A reception robot waves and points with a right hand that never grips or carries anything; 100 are needed a year. The arm ends in a flat aluminium bar, 30 mm high and 7.94 thick, and its end is the datum. The bar has two M3 threads on its centre line, 10 and 36 mm back from the end, reached from the side that faces the robot's body.

The forearm's cuff ends 28 mm behind the datum, with an opening about 114 mm high that reaches 15 mm from the bar's middle on the outside and 20 on the inside. The forearm is two half shells that go on after the hand, so the rear thread, 8 mm inside the cuff, is still open when the hand is screwed on. Children will pull at the fingers, and a visitor may push the hand sideways with 100 N, so it needs thick, blunt shapes and must not work loose.

Since nothing is gripped, the fingers needn't move, and the whole hand is one piece. Curled fingers and a thumb would need a mould with several slides; sintered PA12 needs none, and it is tough. Green paint finishes it.

The bar runs 46 mm into a pocket of 30.6 × 8.5 mm. The two M3 screws keep the hand from sliding off and draw it against one face of the bar. The pocket has 0.6 mm of play, so a push toward the body pulls on them first: 100 N at the palm's middle, 52 mm ahead of the pocket's mouth, puts about 130 N on the front screw, which an M3 bears easily. If they slacken, the pocket's walls take the push, but the hand rattles. Nylon creeps under their heads, and with nothing to lock them the screws could then work loose, so they go in with medium threadlocker on their threads. It doesn't bring back the grip that creep takes, but it keeps the screws from turning out. Their heads are sunk 2.5 to 3 mm on the side toward the body, out of a visitor's sight.

The wrist is 44 × 20 mm, which passes the cuff with room all round, and the palm is 72 mm high and 21 thick. That leaves about 6 mm of nylon on each side of the pocket.

Four fingers, 16 mm wide and 14 thick at the root, stand 17.5 mm apart. They curl inward in three steps, so no straight fingertip pokes anyone, and their edges are rounded.

The part in CadQuery (millimetres):

```python
"""Right hand."""

import math
import cadquery as cq

SPINE_T = 7.94
LEAD_IN = 0.5
CLEAR = {3: 3.4, 4: 4.5, 5: 5.5, 6: 6.6}  # clearance holes
SPINE_W, SPINE_TIP, HAND_SCREWS = 30, 228, (192, 218)
WRIST, PALM, PALM_AT = (28, 44, 20), (58, 72, 21), (234, -7)
FINGER, FINGER_PITCH, FINGER_JOINTS = (16, 14), 17.5, [(26, 12), (20, 30), (16, 55)]  # width and thickness; each bone's length and curl
THUMB, THUMB_ROOT, THUMB_JOINTS = (18, 16), (218, 18, 2), [(30, 62), (24, 45)]
THUMB_LEAN, THUMB_PAD = 17, 7
HAND_SCREW_SUNK = 3


def bones(root, size, joints):
    """A finger from root along x, curling toward z: a rounded block for each bone, and a knuckle at each joint."""
    finger = cq.Workplane("XY")
    for k, (length, curl) in enumerate(joints):
        wide, thick = size[0] - 0.6 * k, size[1] - 0.8 * k
        turn = cq.Location((0, 0, 0), (0, 1, 0), -curl)
        bone = cq.Workplane("XY").box(length + 2, wide, thick).edges().fillet(3.5)
        knuckle = cq.Workplane("XZ").circle(thick / 2 - 1).extrude((wide - 4) / 2, both=True)
        finger = finger.union(bone.val().moved(root * turn * cq.Location((length / 2, 0, 0))))
        finger = finger.union(knuckle.val().moved(root))
        root = root * cq.Location((length * math.cos(math.radians(curl)), 0, length * math.sin(math.radians(curl))))
    return finger


def make_right_hand():
    """x forward, y up, z toward the body. The end of the bar (the spine) lies at x = 228, its middle at y = z = 0."""
    wrist = PALM_AT[0] - PALM[0] / 2 - WRIST[0] + 5
    hand = cq.Workplane("XY").box(*PALM).edges().fillet(7).translate((*PALM_AT, 0))
    hand = hand.union(
        cq.Workplane("YZ", origin=(wrist, 0, 0))
        .box(*WRIST[1:], WRIST[0] + 4, centered=(True, True, False))
        .edges("|X")
        .fillet(7)
    )
    for k in range(4):
        root = cq.Location((PALM_AT[0] + PALM[0] / 2 - 3, PALM_AT[1] + (k - 1.5) * FINGER_PITCH - 3, -2))
        hand = hand.union(bones(root, FINGER, FINGER_JOINTS))
    thumb = cq.Location(THUMB_ROOT, (1, 0, 0), -THUMB_LEAN)
    hand = hand.union(bones(thumb, THUMB, THUMB_JOINTS))
    # the knob under its knuckle
    knob = (
        thumb
        * cq.Location((0, 0, 0), (0, 1, 0), -THUMB_JOINTS[0][1])
        * cq.Location((THUMB_JOINTS[0][0] - THUMB_PAD, -THUMB[0] / 2, 0))
    )
    hand = hand.union(cq.Workplane("XY").sphere(THUMB_PAD / 2).val().moved(knob))
    # pocket for the spine
    hand = hand.cut(
        cq.Workplane("XY")
        .box(80, SPINE_W + 0.6, SPINE_T + 0.6)
        .translate((SPINE_TIP + LEAD_IN - 40, 0, 0))
    )
    # the M3 screws go in with medium threadlocker
    return (
        hand.copyWorkplane(cq.Workplane("XY", origin=(0, 0, PALM[2] / 2)))
        .pushPoints([(x, 0) for x in HAND_SCREWS])
        .cboreHole(CLEAR[3], 2 * 3.2, HAND_SCREW_SUNK, PALM[2] - 4)
    )


result = make_right_hand()
```
